A small box's lid is held shut by a sprung slider in an ABS pocket. Design the slider. Datum: pocket mouth, at mid-length and mid-depth; x is travel, y up, z towards the thumb; mm.
- Pocket: 30×3, 12 deep, narrowing 0.5° per side. The slider enters from above with its spring in place.
- Lid peg, shut: x −4 to −0.8, z −0.5 to 1.5, bottom y 0. Its top is y 1.6 at the right edge, rising 10° leftwards to a stay at x −2.4. It descends from above and must push the slider aside.
- Lid's hood over the pocket, shut: front wall's inner face at z 1.5 at the rim, ceiling at y 9.5.
- Release: 2.8 towards +x. Lid pull: 30 N.
- Spring: 2.5 outside, 1.7 inside, 17.5 free, 14 fitted, at y −8.5, against the pocket's end at x 14.9.
- Button: 8.6×3, centred x −1.4, y −4.2. A 2.5 wide tenon and two 0.8 prongs with 0.35 inward barbs grip a 1.5 web; tips reach 2.1 deep. The button slides in a window through the pocket's front wall, x −5.7 to 5.7, y −5.8 to −2.6, whose edges stop the slider at both ends of its travel and hold it down against the lid's pull.
- Yearly need: 60,000.

The slider rubs on ABS without grease and carries the lid's pull, so I mould it in acetal. A two-plate mould parted at mid-thickness is enough.

The plate is 2.6 mm thick, which leaves it about 0.1 mm free on each side at the pocket's bottom. Its left end slopes back 4.5 mm. Going in, that ramp rides on the pocket's edge and compresses the spring.

The hook's barb overlaps the peg by 1.2 mm and slopes 10 degrees like the peg, so friction locks it under a pull. Its head slopes the other way, so the closing peg moves it aside. The neck is 3 x 2 mm with R0.5 corners: 30 N at the barb's tip gives 30 x 2.9/3 + 30/6 = 34 MPa, about half of yield.

An open-ended slot holds the spring on a 1.5 mm pilot. Three through holes take the tenon and prongs. A recess 1.1 mm deep leaves the 1.5 mm web and keeps the barbs below the back face.

CAD program (build123d, mm):

```python
"""Latch. Lying on its back: x along the box, y up from the pocket's mouth, z toward the thumb."""

from math import radians, tan
from build123d import *

ROOT_R = 0.5
DRAFT, CORE_DRAFT = 1, 0.5
PLAY = 0.2
POCKET_W = 30
POCKET_H = 12
WINDOW_W = 11.4
WINDOW_Z = -4.2
PEG_X = -2.4
PEG_W = 3.2
PEG_H = 1.6
DRAW_DOWN = tan(radians(10))  # the self-locking slope on which the barb draws the peg down
TRAVEL, SLIDE_PLAY = 2.8, 0.1
PLATE_X0, PLATE_X1, PLATE_T = -13.5, 11.9, 1.3
BACK_TOP, RAMP = -1.5, 4.5
HOOK_X, HOOK_W, HOOK_H, HOOK_T = PEG_X + PEG_W / 2 + PLAY, 3, 4.8, 2
BARB, BARB_LAND, BARB_GAP = 1.4, 0.6, 0.05
BEVEL_H, BEVEL_D = 1.5, 0.5  # leads the hood's rim past the hook
BUTTON_X = -TRAVEL / 2
BUTTON_W = WINDOW_W - TRAVEL
BUTTON_H = 3
PRONG_T = 0.8
PRONG_BARB = 0.35
TENON_W, WEB_T = 2.5, 1.5  # the web is the slider's thickness between the prongs; tenon and gate scar lie sunk behind it
SPRING_D = 2.5
SPRING_FITTED = 14
SPRING_Z = -8.5
PILOT_D, PILOT_L = 1.5, 3
SPRING_END = POCKET_W / 2 + SPRING_Z * tan(radians(CORE_DRAFT))  # on the pocket's end wall
SEAT_X = SPRING_END - SPRING_FITTED
FROM_MIN = (Align.CENTER, Align.MIN)

bottom = SLIDE_PLAY - POCKET_H
with BuildPart() as latch:
    # Plate, backed below its edge to fill the pocket; going in, its ramp rides the pocket's end and loads the spring
    with BuildSketch():
        Polygon((PLATE_X0, BACK_TOP), (PLATE_X0 + RAMP, bottom), (PLATE_X1, bottom), (PLATE_X1, BACK_TOP), align=None)
    extrude(amount=PLATE_T, both=True)
    with Locations((PLATE_X0, BACK_TOP)):
        Box(PLATE_X1 - PLATE_X0, -PLAY - BACK_TOP, PLATE_T, align=Align.MIN)

    # Hook: the peg cams its head aside, and its barb slides home over the peg
    under, back = PEG_H + BARB_GAP, HOOK_X + HOOK_W
    tip = under + BARB * DRAW_DOWN
    with BuildSketch(Plane.XY.offset(PLATE_T)) as hook:
        Polygon((HOOK_X, -PLAY), (back, -PLAY), (back, HOOK_H), (HOOK_X + PLAY, HOOK_H),
                (HOOK_X - BARB, tip + BARB_LAND), (HOOK_X - BARB, tip), (HOOK_X, under), align=None)
        fillet(hook.vertices().sort_by(Axis.Y)[-3:], BARB_LAND)
        with Locations((HOOK_X + HOOK_W / 2, BACK_TOP)):
            Rectangle(2 * HOOK_W, -PLAY - BACK_TOP, align=FROM_MIN)
        fillet([hook.vertices().sort_by_distance(corner)[0] for corner in ((HOOK_X, under), (HOOK_X, -PLAY), (back, -PLAY))], ROOT_R)
    extrude(amount=-HOOK_T)
    with BuildSketch(Plane.YZ):
        Polygon((HOOK_H - BEVEL_H, PLATE_T), (HOOK_H, PLATE_T - BEVEL_D), (HOOK_H, PLATE_T), align=None)
    extrude(amount=HOOK_W, both=True, mode=Mode.SUBTRACT)

    # Holes for the button's tenon and prongs, and a recess behind them for the barbs
    hole_w, hole_h = PRONG_T + PRONG_BARB + SLIDE_PLAY, BUTTON_H + SLIDE_PLAY
    web_w = BUTTON_W - 2 * PRONG_T - SLIDE_PLAY
    with Locations((BUTTON_X, WINDOW_Z, -PLATE_T)):
        Box(web_w, hole_h, 2 * (2 * PLATE_T - WEB_T), mode=Mode.SUBTRACT)
        Box(TENON_W + SLIDE_PLAY, hole_h, 4 * PLATE_T, mode=Mode.SUBTRACT)
        with GridLocations(web_w + hole_w, 0, 2, 1):
            Box(hole_w, hole_h, 4 * PLATE_T, mode=Mode.SUBTRACT)

    # Slot and pilot for the spring
    with Locations((SEAT_X + SPRING_FITTED / 2, SPRING_Z)):
        Box(SPRING_FITTED, SPRING_D + PLAY, 2 * PLATE_T, mode=Mode.SUBTRACT)
    with BuildSketch(Plane.YZ.offset(SEAT_X)):
        with Locations((SPRING_Z, 0)):
            Circle(PILOT_D / 2)
    extrude(amount=PILOT_L, taper=3 * DRAFT)

result = latch.part
```
